This is the middle section of a small servo's housing, between two covers, with electrics below and gears above. Heights run from the servo's underside and x from mid-length. Its walls fill 2.7 to 24.1 mm, 40.5 × 20.0 mm in plan; 2 mm screws pass at x ±17.9, y ±7.65. On the centreline it locates:
- at x 10.35, a 16.5 mm motor, face at 21.7, boss 5.0 × 1.2, with a 3.54 mm pinion up to 25.0 that a wheel meets from the -x side; above it a 1.5 mm pin from 27.2, its gear resting at 29.4;
- at x 1.35, a 1.5 mm pin from 22.0, its gear resting at 23.5;
- at x -9.9, an output gear resting at 26.0, pressing sideways with 100 N centred at 27.15; under it a potentiometer, 11 mm square and 4.5 tall, top at 19.8 with a collar 5.0 × 2.4, its 3.4 mm shaft rising through;
- at the -x end, from the lower rim up, a rubber grommet 5.8 mm wide and 1.6 tall where it passes the wall, astride the lead's three 1.35 mm cores.

100,000 a year, -20 to +60 °C.

Everything hangs on one deck, so pins, motor and output are located by one moulding. Glass-filled nylon keeps it stiff at 60 °C. Walls are 1.0 mm and the deck 1.2 mm, with 0.5° of draft.

The output gear turns on a hollow boss of 5.4 mm, with the potentiometer's shaft inside. At its 6.4 mm foot the 100 N gives 100 × 4.25 / 22 = 19 MPa. Over the motor stands a tower of 6.8 mm with a 4.0 mm bore, which clears the pinion by 0.23 mm. It is cut open towards -x for the wheel, and its roof carries the upper pin. Both pin seats are blind and 0.015 mm tight.

Under the deck a curved wall guides the motor, and two hooks with 0.35 mm barbs hold the potentiometer. Windows in the deck let the mould form those barbs without slides. A lip 0.7 mm high on the upper rim centres the cover above. The notch in the lower rim is 1.4 mm high, so that the 1.6 mm grommet is squeezed by 0.2 mm against the cover below.

The part in build123d (millimetres):

```python
"""Middle case."""

from math import radians, tan
from build123d import *

case_l, case_w, case_h = 40.5, 20.0, 36.1
corner_r = 1.3
draft = 0.5
slope = tan(radians(draft))
wall = 1.0
lip_play = 0.1
low_seam = 2.7
top_seam = 24.1
lean = (top_seam - low_seam) * slope  # the middle case narrows by this much a side
top_l = case_l - 2 * lean
top_w = case_w - 2 * lean
screw_x, screw_y = 17.9, 7.65
screw_waist_d = 2.15
screw_waist_z = 13.5
column_r = 2.0
lead_in, root_r = 0.3, 0.4
mesh_1 = (0.3, 9, 51, 0.4, 20, 1.0, 0.08)  # module, pinion's teeth, wheel's teeth; the rest shapes the teeth and isn't used here
mesh_4 = (0.5, 12, 33, 0.25, 25, 1.0, 0.05)  # likewise, for the output gear and the pinion that drives it
end_float = 0.2  # of every gear
gear_gap = 0.45  # between wheels that overlap
output_x = -9.9
middle_x = output_x + mesh_4[0] * (mesh_4[1] + mesh_4[2]) / 2
motor_x = middle_x + mesh_1[0] * (mesh_1[1] + mesh_1[2]) / 2
pin_d = 1.5
long_pin_z = 22.0
short_pin_z = 27.2
pin_press = 0.015
pin_boss_d = 3.6
first_face, second_face, third_face, final_face = 0.8, 1.7, 2.9, 3.7
first_z = 23.5
second_z = first_z + first_face + gear_gap
third_z = second_z + second_face + gear_gap
third_wheel_z = final_face + gear_gap
gears_top = third_z + third_wheel_z + third_face
second_h = gears_top - second_z
crown_top_t = 1.2
second_crown_h = second_h - third_face - gear_gap
final_drop = 0.9
final_z = third_z - final_drop  # its teeth reach below the third gear's pinion
motor_d = 16.5
motor_face_z = 21.7
motor_boss_d = 5.0
motor_play, seat_play = 0.02, 0.1
pot_w, pot_h, pot_face_z = 11.0, 4.5, 19.8
pot_collar_d, pot_collar_h = 5.0, 2.4
deck_z, deck_t = motor_face_z, 1.2
deck_top = deck_z + deck_t
top_lip_t, top_lip_h = 0.65, 0.7
deck_rib_w = 1.0
seat_d = 7.4
cradle_t, cradle_z, cradle_half_w, cradle_play = 1.0, 13.0, 6.8, 0.3
tower_d, tower_bore_d, tower_open, tower_roof_d = 6.8, 4.0, 0.7, 4.4
tower_ceiling_z, tower_roof_t = 26.2, 1.2
post_top = second_z + second_crown_h - crown_top_t
boss_base_d, boss_d, boss_bore_d, boss_top = 6.4, 5.4, 3.85, 28.6
hook_offset, hook_w, hook_t, hook_barb, hook_nose, hook_gap = 2.6, 2.4, 0.9, 0.35, 1.3, 0.15
barb_z = pot_face_z - pot_h - hook_gap
window_w, window_l = 2.8, 1.3
guide_t, guide_h = 1.2, 3.0
cover_wall = 0.9
wire_pitch = 1.4
notch_w = 5.8
notch_h = wire_pitch
ON_BASE = (Align.CENTER, Align.CENTER, Align.MIN)
HANGING = (Align.CENTER, Align.CENTER, Align.MAX)
screw_places = [(sx * screw_x, sy * screw_y) for sx in (-1, 1) for sy in (-1, 1)]


def level(z, x=0, y=0):
    return Plane(origin=(x, y, z), x_dir=(1, 0, 0), z_dir=(0, 0, 1))


def edges_at(builder, z, radii=None):
    """The edges that lie level at z; with radii, only the circles of those sizes."""
    flat = [e for e in builder.edges() if all(abs((e @ t).Z - z) < 1e-4 for t in (0, 0.5, 1))]
    return [e for e in flat if not radii or e.geom_type == GeomType.CIRCLE and any(abs(e.radius - r) < 0.1 for r in radii)]


def facing_down(x, y, z):
    """The place of a hole that is entered from below."""
    return Plane(origin=(x, y, z), z_dir=(0, 0, -1))


def notched_sketch(z, length, width, notch_r):
    """A rectangle whose corners are cut away round the four case screws."""
    with BuildSketch(level(z)) as outline:
        Rectangle(length, width)
        with GridLocations(2 * (screw_x + 2 * notch_r), 2 * (screw_y + 2 * notch_r), 2, 2):
            RectangleRounded(6 * notch_r, 6 * notch_r, notch_r, mode=Mode.SUBTRACT)
    return outline.sketch


def hook_windows():
    """The openings in the deck through which the mould forms the barbs of the potentiometer's hooks."""
    with BuildPart() as windows:
        with BuildSketch(level(deck_top, output_x)):
            with Locations(*[(-s * hook_offset, s * (pot_w / 2 + hook_gap - window_l / 2)) for s in (-1, 1)]):
                Rectangle(window_w, window_l)
        extrude(amount=barb_z - deck_top, taper=draft)
    return windows.part


with BuildPart() as case:
    with BuildSketch(level(low_seam)):
        RectangleRounded(case_l, case_w, corner_r)
    extrude(amount=top_seam - low_seam, taper=draft)
    extrude(notched_sketch(low_seam, case_l - 2 * wall, case_w - 2 * wall, column_r), amount=deck_z - low_seam, taper=draft, mode=Mode.SUBTRACT)
    fillet(edges_at(case, deck_z), root_r)
    with Locations((-case_l / 2, 0, low_seam)):
        Box(4 * wall, notch_w, notch_h, align=ON_BASE, mode=Mode.SUBTRACT)

    # The lip centres the top cover; inside it the deck lies sunk, with a cross rib
    inset = 2 * (cover_wall + lip_play)
    extrude(notched_sketch(top_seam, top_l - inset, top_w - inset, column_r + lip_play), amount=top_lip_h)
    chamfer(case.edges().group_by(Axis.Z)[-1], lead_in)
    inset += 2 * top_lip_t
    extrude(notched_sketch(deck_top, top_l - inset, top_w - inset, column_r + lip_play + top_lip_t),
            amount=top_seam + top_lip_h - deck_top, mode=Mode.SUBTRACT)
    with Locations((output_x, 0, deck_top)):
        Box(deck_rib_w, top_w - inset, top_seam - deck_top, align=ON_BASE)

    # The hollow boss on which the final gear turns
    with Locations((output_x, 0, deck_top)):
        Cylinder(boss_d / 2, boss_top - deck_top, align=ON_BASE)
    chamfer(case.edges().group_by(Axis.Z)[-1], lead_in)
    with BuildSketch(level(deck_top, output_x)):
        Circle(boss_base_d / 2)
    extrude(amount=final_z - deck_top, taper=draft)

    # The tower stands over the motor pinion, is open to the first gear and carries the short pin
    with BuildSketch(level(deck_top, motor_x)):
        Circle(tower_d / 2)
        with Locations((-tower_open, 0)):
            Rectangle(tower_d, tower_d, align=(Align.MAX, Align.CENTER), mode=Mode.SUBTRACT)
    extrude(amount=tower_ceiling_z + tower_roof_t - deck_top, taper=2 * draft)
    with Locations((motor_x, 0, tower_ceiling_z)):
        Cylinder(tower_bore_d / 2, tower_ceiling_z - deck_top, align=HANGING, mode=Mode.SUBTRACT)
        Cylinder(tower_roof_d / 2, tower_roof_t, align=ON_BASE)
        Cylinder(pin_boss_d / 2, post_top - tower_ceiling_z, align=ON_BASE)

    # The long pin's boss holds the first gear clear of the deck
    with Locations((middle_x, 0, deck_top)):
        Cylinder(pin_boss_d / 2, first_z - deck_top, align=ON_BASE)

    # Under the deck: the potentiometer's seat, the floor of the long pin's seat, and the motor's cradle
    with Locations((output_x, 0, pot_face_z)):
        Cylinder(seat_d / 2, deck_z - pot_face_z, align=ON_BASE)
    with BuildSketch(level(deck_z, motor_x)):
        with Locations((middle_x - motor_x, 0)):
            Circle(pin_boss_d / 2)
        Circle((motor_d + cradle_play) / 2, mode=Mode.SUBTRACT)
    extrude(amount=-cradle_t / 2, taper=draft)
    with BuildSketch(level(deck_z, motor_x)):
        Circle((motor_d + cradle_play) / 2 + cradle_t)
        Circle((motor_d + cradle_play) / 2, mode=Mode.SUBTRACT)
        Rectangle(motor_d, 2 * cradle_half_w, align=(Align.MAX, Align.CENTER), mode=Mode.INTERSECT)
    extrude(amount=cradle_z - deck_z, taper=draft)

    # Two hooks hold the potentiometer up and two guides square it; a dab of glue takes up their play
    barb_y = pot_w / 2 - hook_barb
    hook_depth = hook_barb + hook_gap + hook_t
    for s in (-1, 1):
        with BuildSketch(level(deck_z, output_x - s * hook_offset, s * (barb_y + hook_depth / 2))):
            Rectangle(hook_w, hook_depth)
        extrude(amount=barb_z - hook_nose - deck_z, taper=draft)
        with BuildSketch(Plane.YZ.offset(output_x - s * hook_offset)):
            Polygon((s * barb_y, barb_z - lead_in / 2), (s * barb_y, barb_z - hook_nose), (s * (barb_y + 1.5 * hook_barb), barb_z - hook_nose), align=None)
        extrude(amount=hook_w, both=True, mode=Mode.SUBTRACT)
        with Locations((output_x + s * hook_offset, s * (pot_w + seat_play + guide_t) / 2, deck_z)):
            Box(hook_w, guide_t, guide_h, align=HANGING)
    add(hook_windows(), mode=Mode.SUBTRACT)

    # Bores, each with its lead-in
    with Locations(facing_down(motor_x, 0, motor_face_z)):
        CounterSinkHole((motor_boss_d + motor_play) / 2, motor_boss_d / 2 + lead_in, deck_t, 90)
    with Locations(facing_down(output_x, 0, pot_face_z)):
        CounterSinkHole((pot_collar_d + seat_play) / 2, (pot_collar_d + seat_play) / 2 + lead_in, pot_collar_h + end_float, 90)
    with BuildSketch(level(pot_face_z, output_x)):
        Circle(boss_bore_d / 2)
    extrude(amount=boss_top - pot_face_z, taper=draft, mode=Mode.SUBTRACT)
    for x, mouth, floor in ((middle_x, first_z, long_pin_z), (motor_x, post_top, short_pin_z)):
        with Locations((x, 0, mouth)):
            CounterSinkHole((pin_d - pin_press) / 2, pin_d / 2 + lead_in, mouth - floor, 90)
    # The screws' holes widen both ways from their middle
    with Locations(*[Plane(origin=(x, y, screw_waist_z), z_dir=(0, 0, s)) for x, y in screw_places for s in (-1, 1)]):
        Cone(screw_waist_d / 2, screw_waist_d / 2 + case_h / 2 * slope, case_h / 2, align=ON_BASE, mode=Mode.SUBTRACT)

result = case.part
```
